Inside a servo motor, this piece carries the rear ball bearing and the holding brake. It goes into an aluminium housing bored 132 mm over a length of 20, against a shoulder at the front that narrows to 130. From that shoulder, the bearing (62 outside, 16 wide) begins at 0 and must be free to slide along, pushed forward by a wave spring 61 × 52 that works in 2 mm. The brake, Ø110, bolts on at 20 with three M5 on a 98 circle and holds 45 N m; its Ø50 hub reaches back to 18. Motor leads 5 mm thick have to pass outside the brake. With four motors in a machine and thirty machines a year, 120 are needed.

Everything here is round and shares one axis, so the shield is turned from 6061 bar, then drilled and tapped. Aluminium grows with the housing, which keeps the press fit as the motor warms: the outside is 132.07 for the 132 bore.

The bearing seat is turned to 62.04, and 18 deep: 16 for the bearing and 2 for the spring. Of the 0.07 press fit the shield takes up 0.01 to 0.02, and its seat closes by as much. In a seat of 62.02 that can use up all the bearing's 0.02 of play and stop it sliding; this one, pressed in, is still 62.02 to 62.03. Behind it a 2 mm lip, bored 54, backs the spring and clears the brake's hub by 2 all round.

Three M5 threads, 12 deep, take the brake. Its 45 N m puts 45 / 0.049 / 3 = 306 N on each screw. One Ø9 hole at a radius of 59.5 lets the leads through. It lies between 55 and 64, just outside the brake's rim and still inside the shield's edge.

CAD program (CadQuery, mm):

```python
"""Rear shield."""

import math
import cadquery as cq

LEAD = 0.5
SEAT_PLAY = 0.04  # on the diameter of the bearing's seat, which closes by 0.01 to 0.02 as the shield is pressed in
SHRUNK = 0.07
DRILL_POINT = 118


def polar(r, degrees):
    return r * math.cos(math.radians(degrees)), r * math.sin(math.radians(degrees))


STATOR_OD = 130
BRAKE_PCD = 98
LEAD_HOLE = polar(59.5, -110)
REAR_SHIELD_T, WAVE_H = 20, 2  # the rear bearing slides in its seat, and a wave spring behind it loads both bearings

outside_r = (STATOR_OD + 2 + SHRUNK) / 2
seat_r = (62 + SEAT_PLAY) / 2
bore_r = 54 / 2
seat_z = REAR_SHIELD_T - WAVE_H

# Half section (r, z), with the corners that stand out chamfered
shield = (
    cq.Workplane("XZ")
    .polyline([
        (outside_r - LEAD, 0),
        (outside_r, LEAD),
        (outside_r, REAR_SHIELD_T - LEAD),
        (outside_r - LEAD, REAR_SHIELD_T),
        (bore_r + LEAD, REAR_SHIELD_T),
        (bore_r, REAR_SHIELD_T - LEAD),
        (bore_r, seat_z + LEAD),
        (bore_r + LEAD, seat_z),
        (seat_r, seat_z),
        (seat_r, LEAD),
        (seat_r + LEAD, 0),
    ])
    .close()
    .revolve(360, (0, 0, 0), (0, 1, 0))
)

# M5 threads for the brake, 12 deep, with the drill going three pitches deeper
thread_r, thread_depth, pitch = 5 / 2, 12, 0.8
drill_r = 4.2 / 2
thread_z = REAR_SHIELD_T - thread_depth
drill_z = thread_z - 3 * pitch
tap = (
    cq.Workplane("XZ")
    .polyline([
        (0, REAR_SHIELD_T),
        (thread_r, REAR_SHIELD_T),
        (thread_r, thread_z),
        (drill_r, thread_z),
        (drill_r, drill_z),
        (0, drill_z - drill_r / math.tan(math.radians(DRILL_POINT / 2))),
    ])
    .close()
    .revolve(360, (0, 0, 0), (0, 1, 0))
    .val()
)
taps = cq.Workplane("XY").polarArray(BRAKE_PCD / 2, 90, 360, 3).eachpoint(lambda loc: tap.moved(loc))

result = (
    shield.cut(taps)
    .faces(">Z")
    .workplane(origin=(0, 0, 0))
    .pushPoints([LEAD_HOLE])
    .hole(9)
)
```
